The reducer of our drive wheel sits still inside the hub, and its output shaft points outboard. We need the piece that takes the torque from shaft to hub and closes the wheel's outer side.

All distances run outboard from the wheel's middle. The hub's face is at 50 mm: 240 mm across, bored 189.95 mm, with 8 x M10 on 216 mm. The bearing in that bore reaches out to 44.5 mm. The shaft has an ISO 14 spline, 8 x 36 x 42, from its shoulder at 84 mm to its end at 130 mm.

These stand still inside and must not be touched: a lock nut 165 mm across, out to 62.5 mm; the spindle's nose, 134 mm across, to 75 mm; and screw heads within a 116 mm circle, to 85 mm.

Peak torque is 700 N m. The hub's own bearings carry the weight. A small flat cap with three M5 screws on 64 mm will cover the shaft's end. Floor dust is everywhere.

Shaft and hub are 34 mm apart along the axis, with still parts between them, so the piece becomes a dish: a flange on the hub, a cone over the nut and screw heads, and a thick boss on the spline. Everything but the holes and spline is round, so it is turned from C45, then drilled and broached.

The boss is 44 mm long. At 700 N m the spline's flanks see about 35 MPa. Its inner face lies at 88 mm, 3 mm clear of the screw heads and 4 mm from the shaft's shoulder. The bore over the lock nut is 170 mm, 2.5 mm clear all round.

A 5 mm spigot of 189.8 mm centres the dish in the hub's bore, and eight 11 mm holes take the M10 screws. The flange is 248 mm across. The outer face is at 132 mm, just beyond the shaft's end, so a flat cap closes it. Three blind M5 threads hold that cap and let no dust through.

The model, in build123d:

```python
"""Drive cover. The wheel's middle is at z = 0, and outboard is -z."""

from build123d import *

DRIVE_SPLINE = (8, 36, 42, 7)
DRIVE_SHAFT = DRIVE_SPLINE[1]
HUB_D, HUB_PCD, HUB_BOLTS, CAP_PCD = 240, 216, 8, 64
COVER_U = -64
CAP_U = -132
DRIVE_BOSS_L = 44
PILOT_PLAY = 0.2
DRIVE_COVER = [(DRIVE_SHAFT, CAP_U, 0.5), (104, CAP_U, 2), (170, -100, 0), (184, COVER_U, 0), (HUB_D + 8, COVER_U, 2), (HUB_D + 8, -50, 0.5), (190 - PILOT_PLAY, -50, 0), (190 - PILOT_PLAY, -45, 0.8),
               (170, -45, 0.5), (170, -66, 0), (126, CAP_U + DRIVE_BOSS_L, 0), (DRIVE_SHAFT, CAP_U + DRIVE_BOSS_L, 0.5)]
CLEAR = {3: 3.4, 4: 4.5, 5: 5.5, 6: 6.6, 8: 9, 10: 11, 12: 13.5, 16: 17.5, 20: 22}  # ISO 273 medium
TAP_DRILL = {3: 2.5, 4: 3.3, 5: 4.2, 6: 5, 8: 6.8, 10: 8.5, 12: 10.2, 20: 17.5}
CAP_HOLE = (10, 13)


def half_section(profile):
    """A turned profile as (radius, z), its chamfers cut."""
    corners = [Vector(d / 2, z) for d, z, _ in profile]
    points = []
    for k, (corner, (_, _, size)) in enumerate(zip(corners, profile)):
        sides = (corners[k - 1], corners[(k + 1) % len(corners)])
        points += [corner + (side - corner).normalized() * size for side in sides] if size else [corner]
    return [(p.X, p.Y) for p in points]


def turned(profile):
    """The sketch of a turned profile, to revolve about z."""
    with BuildSketch(Plane.XZ) as sketch:
        with BuildLine():
            Polyline(*half_section(profile), close=True)
        make_face()
    return sketch.sketch


def blind_thread(d, thread, hole):
    """What drill and tap take away, from z = 0 up."""
    core = TAP_DRILL[d]
    with BuildPart(mode=Mode.PRIVATE) as room:
        revolve(turned([(0, 0, 0), (d, 0, 0), (d, thread, 0), (core, thread, 0), (core, hole, 0), (0, hole + 0.3 * core, 0)]))
    return room.part


def spline_section(spline, shaft=False):
    """ISO 14, sliding fit, centred on its small diameter; the play comes off the shaft."""
    splines, small, large, width = spline
    play, flank_play = 0.04 * shaft, 0.1 * shaft
    with BuildSketch() as sketch:
        Circle((small - play) / 2)
        with PolarLocations(large / 4, splines):
            Rectangle(large / 2 + 0.2, width - flank_play)
        if shaft:
            Circle(large / 2 - 0.15, mode=Mode.INTERSECT)
    return sketch.sketch


with BuildPart() as cover:
    revolve(turned(DRIVE_COVER))
    extrude(Pos(0, 0, CAP_U) * spline_section(DRIVE_SPLINE), amount=DRIVE_BOSS_L, dir=(0, 0, 1), mode=Mode.SUBTRACT)
    with Locations((0, 0, CAP_U)):
        with PolarLocations(CAP_PCD / 2, 3, 60):
            add(blind_thread(5, *CAP_HOLE), mode=Mode.SUBTRACT)
    with PolarLocations(HUB_PCD / 2, HUB_BOLTS):
        Hole(CLEAR[10] / 2, depth=-CAP_U)

result = cover.part
```
